- End contact for one AAA cell in a toy. The same piece serves a plus end and, with a soldered coil spring, a minus end.
- Datum: the bay's floor, at the middle of the contact's slot.
- Slot: 10.6 mm wide and 0.6 thick, against the bay's end wall. The door closes 10.9 above the floor.
- Floor: 1.6 thick, with an opening 3.2 wide under the slot. A lead or fuse is soldered on behind it.
- Cell: axis 5.3 above the floor.
- Ribs either side of the cell stand 1.6 out from the end wall. A cell put in backward rests its flat end on them and must not make contact.
- Spring: 4.5 outside, 0.45 wire, pressing with about 5 N.
- Current: 0.2 A at 3 V. 200,000 a year.

A flat plate fills the slot: 10.4 mm wide, 9.6 high, 0.5 thick. DC01 strip is cheap, bends without cracking and solders well once nickel-plated, and the nickel keeps the contact clean.

One embossed pip does both jobs. It is 0.7 mm high, 3.4 across at its foot and 2 at its top. On the minus side it centres the spring, which is 3.6 mm inside. On the plus side it reaches for the cell's nub. The ribs stand 1.1 mm before the plate, so a reversed cell's flat end stays 0.4 mm off the pip.

A tab 2.6 mm wide passes through the floor and is bent over behind it. That holds the contact without another piece, and the bent end, about 3 mm long, is the solder tag.

Blanking and embossing in one tool suits 200,000 a year; the bend is made in the bay.

CAD program (CadQuery, mm):

```python
"""Cell contact."""

import math
import cadquery as cq

THIN_WALL = 1.6
CELL_Y = 18.6
BAY_FLOOR = 13.3
CONTACT_T = 0.5
CONTACT_W = 10.4
CONTACT_H = 9.6
TAB_W = 2.6
TAB_L = 5
PIP_D, PIP_H = 2, 0.7  # an embossed pip centres a spring, or reaches a cell's plus; the bay's ribs keep a reversed cell off it

CONTACT = CONTACT_W, [(0, CELL_Y - BAY_FLOOR)]  # width, pips


def bent_tab():
    """The tab passes through the bay's floor and is bent over behind it."""
    arc = math.pi * CONTACT_T / 4
    drop = TAB_L - THIN_WALL - arc
    return (
        cq.Workplane("YZ")
        .moveTo(0, 0)
        .lineTo(0, CONTACT_T)
        .lineTo(-THIN_WALL, CONTACT_T)
        .tangentArcPoint((-CONTACT_T, -CONTACT_T))
        .lineTo(-THIN_WALL - CONTACT_T, -drop)
        .lineTo(-THIN_WALL, -drop)
        .lineTo(-THIN_WALL, 0)
        .close()
        .extrude(TAB_W / 2, both=True)
        .faces("<Z")
        .edges("|Y")
        .fillet(0.8)
    )


def fitted_contact(width, pips):
    """A contact plate with its tab and pips; the bay's floor is y = 0."""
    contact = (
        cq.Workplane("XY")
        .box(width, CONTACT_H, CONTACT_T, centered=(True, False, False))
        .edges("|Z")
        .fillet(0.8)
        .union(bent_tab())
    )
    # the corners between tab and plate
    contact = (
        contact.edges("|Z")
        .edges(cq.selectors.BoxSelector((-TAB_W / 2 - 0.1, -0.1, -0.1), (TAB_W / 2 + 0.1, 0.1, CONTACT_T + 0.1)))
        .fillet(0.3)
    )
    for x, y in pips:
        pip = cq.Workplane(obj=cq.Solid.makeCone(PIP_D / 2 + PIP_H, PIP_D / 2, PIP_H)).translate((x, y, 0))
        contact = contact.union(pip.translate((0, 0, CONTACT_T))).cut(pip)
    return contact


result = fitted_contact(*CONTACT)
```
